Positions run along the axis from the gearhead's mounting face, in mm.
- The shaft takes torque from a gearhead and passes it to one of two gears. No side load may reach the gearhead.
- Gearhead shaft: 8 across, 21 long, with a 2 mm key from 4 to 20 whose top is 4.7 from the axis.
- Round that shaft, a boss 11.8 across stands out of the gearhead's face, from 0 to 2.
- Bushes of 14 bore at 0 to 8 and 47 to 55.
- Pinion: 26 pitch diameter, 16 bore, at 11.5 to 18.5. Wheel: 37 pitch diameter, 18 bore, at 38.5 to 45.5. Both turn with the shaft.
- Between 18.5 and 34.5, another gear slides past 12 from the axis.
- Torque 5.9 N m at 32 rpm, in grease.
- 240 a year, two to a robot.

A hollow shaft in its own two bushes carries the tooth loads, while the gearhead's shaft floats in an 8.1 mm bore and gives its torque through two opposite keys. At the pinion the tooth load is 5,900 / 13 / cos 20° = 483 N. The front bush takes about 380 N of it on 14 × 5.5 mm, or 5 MPa.

Each key bears on only 0.8 mm of the bore's wall. That is about 63 MPa when they share evenly and 125 MPa should one carry all, so I choose 42CrMo4. The piece is turned, broached, and ground on journals and gear seats.

One key alone would push on one side only, with 5,900 / 4.3 = 1,370 N, and the gearhead's bearings and the two bushes would carry that unless the gearhead's shaft could move 0.05 mm and lie against the bore. So the bore has two opposite keyways, and I ask the drive motor's designer to order the gearhead with a second key opposite the first, also 2 mm wide, from 4 to 20 and 4.7 mm from the axis at its top. The two keys push as a pair, with about 685 N each, and the bush load above holds. The keyways are 2.1 mm wide, so that both keys enter even when the axes lie a little apart. Under torque the keys take up that play, and the gearhead's shaft no longer floats across them.

The keys share evenly only if the gearhead's shaft can follow this one. The gearhead's seat in the motor plate leaves 0.015 mm to each side and the front bush 0.01 mm, so the axes can lie 0.025 mm apart. I therefore also ask for a gearhead whose shaft has at least 0.03 mm of play to each side at the keys. With less, some side load would still reach its bearings.

- **Collar:** 20 mm across between the gears. Both press on against it, one from each end, and the sliding gear clears it by 2 mm.
- **Seats:** 16.03 and 18.04 mm, to grip the two bores.
- **Bore:** it opens to 10.5 mm behind the gearhead's shaft. Both keyways reach 5.0 mm from the axis, so the broach runs out freely there.

The model, in FreeCAD:

```python
"""Lay shaft. Its axis is z, which grows away from the gearhead; the gearhead's mounting face lies at z = 240.5 (MOTOR_Y)."""

import FreeCAD as App
import Part
from FreeCAD import Vector

LEAD = 0.5  # lead-in of bores and shaft ends
TAIL = 228.5
BOX_FACE = 7
SHIFT = 2 * (BOX_FACE + 1)
MOTOR_SINK = 12
MOTOR_SHAFT_D, MOTOR_SHAFT_L, MOTOR_KEY = 8, 21, (2, 2.7, 4, 16)
PLATE_FROM = TAIL
PLATE_T = 10
PLATE_BOSS = 10
PLATE_TO, MOTOR_Y = PLATE_FROM + PLATE_T, PLATE_FROM + MOTOR_SINK
LOW_Y, SLIDING_FROM = 252, 263
HIGH_Y = SLIDING_FROM + SHIFT
LOW_SEAT_D = 16
WHEEL_SEAT_D = 18
LAY_BUSH = (14, 16, 8)
BOX_FLOOR = 287.5


def steps(start, *rows, bore=False, lead=LEAD):
    """The line (radius, z) of a turned outside or bore. A row is (diameter, up to z) or, for a cone, (from diameter, to diameter, up to z).
    Its ends and outer corners are chamfered, except beside grooves."""
    way, line, z = -1 if bore else 1, [], start
    spans = [(r[0] / 2, r[-2] / 2, r[-1]) for r in rows]
    lengths = [b - a for a, b in zip([start] + [s[2] for s in spans], [s[2] for s in spans])]
    groove = [0 < k < len(spans) - 1 and lengths[k] < 4 and way * (spans[k - 1][1] - s[0]) > 0 < way * (spans[k + 1][0] - s[1]) for k, s in enumerate(spans)]
    for k, (r0, r1, to) in enumerate(spans):
        drops = [9 if not 0 <= j < len(spans) else 0 if groove[j] else way * (r - spans[j][j < k]) for j, r in ((k - 1, r0), (k + 1, r1))]
        a, b = [min(lead, round(lengths[k] / 3, 1)) if drop >= 1 and r0 == r1 and r0 else 0 for drop in drops]
        line += [(r0 - way * a, z)] * bool(a) + [(r0, z + a), (r1, to - b)] + [(r1 - way * b, to)] * bool(b)
        z = to
    return [p for p, q in zip(line, [None] + line) if p != q]


def half_section(outside, inside):
    """The face of a turned piece, to be revolved about z."""
    points = [Vector(r, 0, z) for r, z in outside + inside[::-1]]
    return Part.Face(Part.makePolygon(points + points[:1]))


def block(x, y, z):
    """A box between the limits x, y and z."""
    return Part.makeBox(abs(x[1] - x[0]), abs(y[1] - y[0]), abs(z[1] - z[0]), Vector(min(x), min(y), min(z)))


def keyway_to(key):
    return key[0] + key[1] + 0.3


def keyway(key, start, end, way=1, play=0):
    return block((-(key[0] + play) / 2, (key[0] + play) / 2), (0, way * keyway_to(key)), (start, end))


JOURNAL_TO = BOX_FLOOR + LAY_BUSH[2] - 0.5
LAY_FROM, LAY_BORE, LAY_BORE_TO, LAY_RELIEF = MOTOR_Y + 2.5, MOTOR_SHAFT_D + 0.1, MOTOR_Y + MOTOR_SHAFT_L + 0.5, 10.5
LAY_ROWS = ((LAY_BUSH[0] - 0.02, PLATE_TO + PLATE_BOSS + 0.2), (LOW_SEAT_D + 0.03, LOW_Y + BOX_FACE), (20, HIGH_Y), (WHEEL_SEAT_D + 0.04, BOX_FLOOR - 0.2), (LAY_BUSH[0] - 0.02, JOURNAL_TO))
LAY_INSIDE = steps(LAY_FROM, (LAY_BORE, LAY_BORE_TO - 0.44), (LAY_BORE, LAY_RELIEF, LAY_BORE_TO), (LAY_RELIEF, JOURNAL_TO), bore=True)

shaft = half_section(steps(LAY_FROM, *LAY_ROWS), LAY_INSIDE).revolve(Vector(0, 0, 0), Vector(0, 0, 1), 360)
for way in (1, -1):  # two keys push as a pair, to keep side load off the gearhead; the play lets both enter
    shaft = shaft.cut(keyway(MOTOR_KEY, LAY_FROM, LAY_BORE_TO, way, play=0.1))

result = shaft.removeSplitter()
Part.show(result)
```
